Instruments of up to 20 kg are bolted to the front roof cover of a rover, and this is that cover. Take x rearward and y sideways from the body's centre. The deck's opening starts at x -288, is 390 mm wide, and has its front corners cut at 45 degrees, 51 mm along each side. Round its edge the deck has a rebate 4 mm wide and 2 mm deep, with 3 mm foam strip in it. The deck has M5 threads at (-215, ±204), (-80, ±204) and (-297, ±90). A second cover begins at x -59, and there is no deck under that joint. The instrument uses twelve M6 screws centred on (-180, 0), three at 75 mm pitch along x by four at 100 mm along y. Design for 200 N downward. Electronics lie beneath, and fine dust must stay out. Yearly need: three.

The rear edge hangs free, so the plate has to span from side to side. Taken as a beam 408 mm between its screws, 200 N gives 20.4 N m, and with a 242 × 12 section the stress is 3.5 MPa and the sag about 0.1 mm. A thinner plate would carry the load.

The threads set the 12 mm. M6 needs 8 mm of thread in aluminium, and the drill runs about 3 mm further. That leaves 1 mm of metal below, so the twelve holes are blind and let no dust onto the electronics when no instrument is fitted.

The outline laps the opening by 15 mm, enough for the foam and the six M5 clearance holes. It stops at x -61, 2 mm short of the other cover, for a sealing strip. I choose 6061-T6 for its firm threads, since instruments come and go. The profile is laser cut, then drilled and tapped.

The model, in CadQuery:

```python
"""Hatch. The payload is bolted to it; the computer and the pivot lie under it."""

from math import radians, tan
import cadquery as cq

BODY_X = 368
BODY_Y = 245
OPENING = (-288, 326, 195, 432)
COVER_LAP = 15
COVER_SCREW_IN = 9
COVER_JOINT_X = -60
HATCH_T = 12
PAYLOAD_X = -180
PAYLOAD_GRID = (75, 100, 3, 4)
PITCH = {2: 0.4, 2.5: 0.45, 3: 0.5, 4: 0.7, 5: 0.8, 6: 1, 8: 1.25, 10: 1.5}
CLEAR = {2: 2.4, 2.5: 2.9, 3: 3.4, 4: 4.5, 5: 5.5, 6: 6.6, 8: 9, 10: 11}


def tapped(d, depth):
    """Blind metric threads, each with its tap drill two pitches deeper."""
    drill_r = (d - PITCH[d]) / 2
    drill_depth = depth + 2 * PITCH[d]
    return (
        cq.Workplane("XZ")
        .polyline([
            (0, 0),
            (d / 2, 0),
            (d / 2, -depth),
            (drill_r, -depth),
            (drill_r, -drill_depth),
            (0, -drill_depth - drill_r * tan(radians(20))),
        ])
        .close()
        .revolve(360, (0, 0), (0, 1))
        .val()
    )


def opening(out=0):
    """The deck's opening, grown by out."""
    front, rear, side, corner = OPENING[0] - out, OPENING[1] + out, OPENING[2] + out, OPENING[3] + out * 2 ** 0.5
    half = [(rear, corner - rear), (corner - side, side), (side - corner, side), (front, corner + front)]
    points = [*half, *[(x, -y) for x, y in half[::-1]]]
    return cq.Sketch().polygon([*points, points[0]]).vertices().fillet(15 + out).reset()


def cover_screws(xs, end, end_ys):
    return [*[(x, s * (OPENING[2] + COVER_SCREW_IN)) for x in xs for s in (-1, 1)], *[(end, y) for y in end_ys]]


HATCH_HOLES = cover_screws((-215, -80), OPENING[0] - COVER_SCREW_IN, (-90, 90))


def cover_outline(way):
    """The part of the covers before (-1) or behind (1) their joint."""
    return (
        opening(COVER_LAP)
        .push([(COVER_JOINT_X + way * (1 - BODY_X), 0)])
        .rect(2 * BODY_X, 2 * BODY_Y, mode="s")
        .reset()
    )


payload_thread = tapped(6, 8)

result = (
    cq.Workplane("XY")
    .placeSketch(cover_outline(-1))
    .extrude(HATCH_T)
    .faces(">Z")
    .workplane(origin=(0, 0, 0))
    .pushPoints(HATCH_HOLES)
    .hole(CLEAR[5])
    .faces(">Z")
    .workplane(origin=(PAYLOAD_X, 0, 0))
    .rarray(*PAYLOAD_GRID)
    .cutEach(lambda loc: payload_thread.moved(loc), True)
)
```
